- Clamps the turning inner ring of a robot joint's main bearing and passes torque to the sensor in front of it.
- z = 0: front of the 0.15 mm friction shim on the bearing's inner ring; plus is outward.
- Bearing bore 50 mm, width 13. A ring from the other side fills the bore up to z = −6.8.
- In front, a sensor hub of 47.98 mm ends at z = 3.85, with another 0.15 mm shim under it.
- A lip seal runs on a 60 mm diameter, z 0.35 to 4.35, in grease.
- A 15 mm tube passes through.
- Through the stack on a 30 mm circle: eight M4 screws from 22.5°; two M2.5 screws at 45° and 225°, whose 2.5 mm heads must lie below the sensor; a 3 mm dowel at 90°.
- Peak torque 157 N m, tilt 333 N m.
- Yearly need: 500.

All the screw force should go through the bearing's inner ring. The spigot therefore ends at z = −6.5, 0.3 mm short of the ring that comes from the other side. At 49.98 mm it centres the flange in half the bearing's width.

The collar in front is 60 mm across and 4.85 mm high, so the seal lip runs on it. A lip would wear bare aluminium, so the piece is hard anodised, with the pilots masked. The alloy is 7075-T6, for its strength under the screw clamp; the flange is turned from bar and drilled on the mill.

A 48 mm recess, with its floor at z = 3.7, takes the shim and the end of the sensor's hub. It only centres the hub; friction carries the torque.

The two M2.5 heads sit in 4.8 mm counterbores 3 mm deep, 0.5 mm under the floor. They hold the stack together before the sensor goes on. The bore is 16 mm and clears the tube.

CAD program (CadQuery, mm):

```python
"""Output flange J1. z = 0 is its shoulder. Its spigot ends two shims short of the inner clamp ring's, so that all of the hub screws' force clamps the main bearing's inner ring."""

import cadquery as cq

CLEAR = {2: 2.2, 2.5: 2.7, 3: 3.4, 4: 4.5, 5: 5.5, 6: 6.6, 8: 9}
CAP_HEAD = {2: (3.8, 1.5), 2.5: (4.5, 2), 3: (5.5, 2.5), 4: (7, 3), 5: (8.5, 4), 6: (10, 5), 8: (13, 6)}  # ISO 4762: head, key
LEAD_IN = 0.4
SLIP = 0.02
EASY = 0.1
SPIGOT = 1.5
SHIM_T = 0.15
STOP_GAP = 0.5  # room over lug and tooth

lip_w = 4
roller_d, roller_w = 50, 13
collar = 60
hub_d = 48
hub, hub_count, hub_start = 4, 8, 22.5
circle = 30
hub_bore = circle - 14
keeper, keeper_start = 2.5, 45  # hold the output stack together without the sensor
keeper_sunk = keeper + 0.5
key = 3  # the dowel that clocks every layer of that stack

low = -roller_w / 2
floor = lip_w + 0.5 + 2 * STOP_GAP - SPIGOT - 2 * SHIM_T
top = floor + SHIM_T + 1

spigot_r = (roller_d - SLIP) / 2
collar_r, recess_r, bore_r = collar / 2, hub_d / 2, hub_bore / 2

# half section, with a lead-in on each edge
flange = (
    cq.Workplane("XZ")
    .polyline([
        (bore_r + LEAD_IN, low),
        (spigot_r - LEAD_IN, low),
        (spigot_r, low + LEAD_IN),
        (spigot_r, 0),
        (collar_r - LEAD_IN, 0),
        (collar_r, LEAD_IN),
        (collar_r, top - LEAD_IN),
        (collar_r - LEAD_IN, top),
        (recess_r + LEAD_IN, top),
        (recess_r, top - LEAD_IN),
        (recess_r, floor),
        (bore_r + LEAD_IN, floor),
        (bore_r, floor - LEAD_IN),
        (bore_r, low + LEAD_IN),
    ])
    .close()
    .revolve(360, (0, 0), (0, 1))
)

# the holes that run through the output stack
seat = cq.Workplane("XY", origin=(0, 0, floor))
flange = (
    flange
    .copyWorkplane(seat)
    .polarArray(circle / 2, hub_start, 360, hub_count)
    .hole(CLEAR[hub])
    .copyWorkplane(seat)
    .polarArray(circle / 2, keeper_start, 360, 2)
    .cboreHole(CLEAR[keeper], CAP_HEAD[keeper][0] + 0.3, keeper_sunk)
    .copyWorkplane(seat)
    .pushPoints([(0, circle / 2)])
    .hole(key + EASY)
)

result = flange
```
